Three small circuit boards, 20 g in all, need a carrier in the tail of a duct robot that drops off 60 mm steps: two of 32 × 32 mm centred 30 mm to either side, and one of 34 × 24 mm in the middle, each with 2.4 mm holes 2.5 mm in from its corners. The tail panel's inner face is the datum, with two 3.4 mm screw holes 42.5 mm to either side of the middle; the hull also offers a ledge on each side, 13.5 mm below those holes, from 48 to 54.5 mm out and up to 34 mm ahead of the panel. A blower cover that moves up and down with the sampler rises to 0.9 mm below the screws' height and begins 34 mm ahead of the panel, the tray goes in from above, and 200 are needed a year.

The blower's cover leaves no room for supports under the boards, so everything that reaches down sits at the rear. The plate is 36 × 96 × 2 mm, with its underside 2.4 mm over the cover. Behind the cover, two legs go down to the ledges and two arms reach back to the panel. The legs carry the weight of a landing, and one tapping screw in each arm holds the tray.

Each board stands on four bosses 3 mm high, which keep its solder side off the plate. Two diagonal bosses end in 2 mm pegs that place the board, and the other two take screws, so six screws hold three boards. The plate has a window under each board.

A mould would need a slide for the screw hole in each arm. At 200 a year I print the tray in PA12, which insulates, takes tapping screws and is tough enough for the drops.

The part in CadQuery (millimetres):

```python
"""Module tray. Two legs stand on the hull's ledges, and two arms are screwed to the tail panel.

The origin is the middle of the plate's underside, 42 mm ahead of the panel's inner face and 1.5 mm over the screws; x points to the tail, -y to the left and z up.
"""

import cadquery as cq

HULL_REAR = 141
WALL = 3
LEDGE_Z = 51
TRAY_SCREW_Y, TRAY_SCREW_Z = 42.5, 64.5
TRAY_X, TRAY_Z, TRAY_L, TRAY_W, TRAY_T, TRAY_BOSS_D, TRAY_BOSS_H, TRAY_PILOT = 96, 66, 36, 96, 2, 5, 3, 1.7
TRAY_ARM_W, TRAY_ARM_PILOT, TRAY_LEG = 7, (2.4, 8), (8, 47, 54)  # pilot: diameter and depth; leg: length, y from and to
ENCODER, ENCODER_Y, ROUTER = (32, 32), 30, (34, 24)
MODULE_T = 1.6
MODULE_HOLE_IN = 2.5
ON_BASE = (True, True, False)


def module_holes(size, y=0):
    """Two diagonal holes take screws, the other two take pegs."""
    u, v = size[0] / 2 - MODULE_HOLE_IN, size[1] / 2 - MODULE_HOLE_IN
    return [(-u, y - v), (u, y + v)], [(-u, y + v), (u, y - v)]


MODULES = [(ENCODER, -ENCODER_Y), (ROUTER, 0), (ENCODER, ENCODER_Y)]

top, tail, screw_z, (leg_l, *leg_y) = TRAY_T + TRAY_BOSS_H, HULL_REAR - WALL - TRAY_X, TRAY_SCREW_Z - TRAY_Z, TRAY_LEG

tray = cq.Workplane("XY").box(TRAY_L, TRAY_W, TRAY_T, centered=ON_BASE)
window = cq.Workplane("XY").box(20, 14, TRAY_T, centered=ON_BASE).edges("|Z").fillet(4)
for _, y in MODULES:
    tray = tray.cut(window.translate((0, y, 0)))

for s in (-1, 1):
    leg = (
        cq.Workplane("XY", origin=(0, 0, TRAY_T))
        .center(TRAY_L / 2 - leg_l / 2, s * sum(leg_y) / 2)
        .rect(leg_l, leg_y[1] - leg_y[0])
        .extrude(LEDGE_Z - TRAY_Z - TRAY_T)
    )
    x0, z0 = TRAY_L / 2 - leg_l, screw_z - TRAY_ARM_W / 2
    arm = (
        cq.Workplane("XZ", origin=(0, s * TRAY_SCREW_Y, 0))
        .center((x0 + tail) / 2, (z0 + TRAY_T) / 2)
        .rect(tail - x0, TRAY_T - z0)
        .extrude(TRAY_ARM_W / 2, both=True)
    )
    pilot_d, pilot_depth = TRAY_ARM_PILOT
    pilot = cq.Workplane("YZ", origin=(tail, s * TRAY_SCREW_Y, screw_z)).circle(pilot_d / 2).extrude(-pilot_depth)
    tray = tray.union(leg).union(arm).cut(pilot)

for size, y in MODULES:
    screws, pegs = module_holes(size, y)
    tray = tray.union(cq.Workplane("XY").pushPoints(screws + pegs).circle(TRAY_BOSS_D / 2).extrude(top))
    tray = tray.union(cq.Workplane("XY").pushPoints(pegs).circle(1).extrude(top + MODULE_T))
    tray = tray.copyWorkplane(cq.Workplane("XY", origin=(0, 0, top))).pushPoints(screws).hole(TRAY_PILOT)

result = tray
```
